This is the upright pin on which a tool head swings a quarter turn by hand. It turns with the head, and must let it swing without shake.

Zero is the top of the column's flange, on which the head rests with a ring of 15 mm radius. Above zero, the head has a reamed 16 mm bore, 22 deep. Below, the column has a honed and oiled 16 mm bore down to its foot at -67. Under the foot come a 2 mm washer with a 10.5 mm hole, a disc spring pressed to 1.05 mm and giving 590 N, and two M10x0.75 locknuts of 4 mm each. A brass pad clamps the pin from the side at -20. The head takes 30 N sideways at +82, and its weight, about 35 N, acts up to 90 mm off the pin's axis when the column leans. We build 1,000 machines a year with one each.

Shake has two sources here, tipping and bore play. Against tipping, the spring pulls the head down on its ring: 590 N x 15 mm = 8.9 N m, against 30 N x 82 mm + 35 N x 90 mm = 5.6 N m. For this the spring must bear on the column, so the pin's shoulder stops at -66, 1 mm inside the foot.

Against play, the running length is ground to 15.98 mm, 0.02 under the bore. The top 22 mm is 16.03 mm and pressed into the head. An undercut parts the two diameters.

The M10x0.75 tail reaches -79.5, which is 1.5 mm past the second nut.

C45 is turned from bar and threaded. It is then induction hardened above the thread, where the clamp pad bears and the bore rubs, and ground between centres. Both ends keep their centre holes for that.

The model, in OpenSCAD:

```openscad
// Swivel pivot. Its shoulder stops short of the column's foot, so that the disc spring
// under the two nuts draws the arm down on the flange, without shake.
// Here z = 0 lies 36 mm below the top of the column's flange.

$fn = 96;

CLOSE_RUN = 0.02;
PRESS = 0.03;
CENTRE_D = 3.5;
UNDERCUT_W = 1.5;
UNDERCUT_DEPTH = 0.3;
PIVOT_D = 16;
COLUMN_Z = -31;
PIVOT_TAIL_Z = -43.5;
FLANGE_Z = [26, 36];
PIVOT_PITCH = 0.75;
PIVOT_SEAT_L = 22;

eps = 0.01;

shoulder = COLUMN_Z + 1;
seat = FLANGE_Z[1];

// The modules below draw the half section (radius, z).

// A plug with its outer edges broken.
module plug(outside, z0, z1, edge = 0.4) {
    r = outside / 2;
    polygon([[0, z0], [r - edge, z0], [r, z0 + edge], [r, z1 - edge], [r - edge, z1], [0, z1]]);
}

// Round a shaft of diameter d; its side at z1 may slope outward by flank.
module groove(d, depth, z0, z1, flank = 0) {
    r = d / 2;
    polygon([[r - depth, z0], [r + eps, z0], [r + eps, z1 + flank], [r, z1 + flank], [r - depth, z1]]);
}

// Room for the grinding wheel's corner, or for the edge of what seats on the shoulder.
module undercut(d, shoulder, way) {
    groove(d, UNDERCUT_DEPTH, shoulder, shoulder + way * UNDERCUT_W);
}

// The run-out of an outside thread that lies that way from its shoulder.
module relief(d, pitch, shoulder, way) {
    groove(d, 0.75 * pitch, shoulder, shoulder + way * max(1, 1.5 * pitch), way * 0.75 * pitch);
}

module centre_hole(z, way, d = CENTRE_D) {
    polygon([[0, z - way * eps], [d / 2, z - way * eps], [d / 2, z], [0, z + way * d / 2 / tan(30)]]);
}

module pivot() {
    rotate_extrude()
        difference() {
            union() {
                plug(PIVOT_D + PRESS, seat - 1, seat + PIVOT_SEAT_L, 0.8);
                plug(PIVOT_D - CLOSE_RUN, shoulder, seat);
                plug(10, PIVOT_TAIL_Z, shoulder + 1, 0.8);
            }
            undercut(PIVOT_D + PRESS, seat, -1);
            relief(10, PIVOT_PITCH, shoulder, -1);
            centre_hole(PIVOT_TAIL_Z, 1);
            centre_hole(seat + PIVOT_SEAT_L, -1);
        }
}

pivot();
```
